- Lets air into one cylinder of a car diesel; opens 8.5 mm downward, up to 2,500 times a minute.
- All heights are above the head's deck, with the valve shut.
- Seat ring: 45° cone, 36 mm diameter at 2.5 mm, narrowing to 30 mm at 5.5 mm.
- Guide: 7.00 mm bore from 25 to 60 mm. Running play should be 0.03 to 0.08 mm.
- Two collet halves grip the stem with an inner bead of 6.06 mm diameter, from 84.6 to 86.5 mm. They pull up with 214 N shut and 441 N open.
- A hydraulic element presses on the tip at 91 mm.
- Nothing may stand below the deck when shut, because of the piston.
- Firing pressure 160 bar; intake air keeps the valve fairly cool.
- Yearly need: 300,000.

An intake valve is cooled by fresh air, so wear at seat, stem and tip matters more than strength at red heat. A martensitic stainless steel, 420, hardened to 48 HRC, suits that. The head is upset on the bar, which saves turning away most of a 36 mm blank, and the valve is then ground.

The stem is 6.96 mm, for 0.04 mm of play. The flat face lies 1 mm above the deck, clear of the piston, which makes the valve 90 mm long. A 1.5 mm margin stands below the 45° seat, which is 2.5 mm wide radially. Behind it the back rises at 20° and runs into the stem with an 8 mm radius, so there is no sharp neck and little weight.

The collet groove is 6 mm in diameter and 2 mm high. Its 28 mm² carry 441 N at 16 N/mm². The tip has a 0.5 mm chamfer.

CAD program (CadQuery, mm):

```python
"""Intake valve."""

from math import radians, tan
import cadquery as cq

INTAKE = {"head": 36, "tulip": 20, "coat": 0}
STEM_D = 7
STEM_PLAY = 0.04
VALVE_FACE = 1
VALVE_TIP = 91
SEAT_Z = 2.5
GROOVE_Z = 85.5
GROOVE_D = 6


def turned(*outline):
    """A round piece about z from its (radius, height) corners."""
    return cq.Workplane("XZ").polyline(outline).close().revolve(360, (0, 0), (0, 1))


def valve_outline(valve):
    """From the middle of the face to the tip: margin, 45 degree seat, tulip and stem."""
    r, stem = valve["head"] / 2, (STEM_D - STEM_PLAY) / 2 - valve["coat"]
    return [
        (0, VALVE_FACE),
        (r, VALVE_FACE),
        (r, SEAT_Z),
        (r - 2.5, SEAT_Z + 2.5),
        (stem, SEAT_Z + 2.5 + (r - 2.5 - stem) * tan(radians(valve["tulip"]))),
        (stem, VALVE_TIP - 0.5),
        (stem - 0.5, VALVE_TIP),
        (0, VALVE_TIP),
    ]


GROOVE = [
    (STEM_D / 2, GROOVE_Z - 1),
    (GROOVE_D / 2, GROOVE_Z - 1),
    (GROOVE_D / 2, GROOVE_Z + 1),
    (STEM_D / 2, GROOVE_Z + 1),
]
TULIP_R = 8

outline = valve_outline(INTAKE)
result = (
    turned(*outline)
    .edges(cq.selectors.NearestToPointSelector((0, 0, outline[4][1])))
    .fillet(TULIP_R)
    .cut(turned(*GROOVE))
)
```
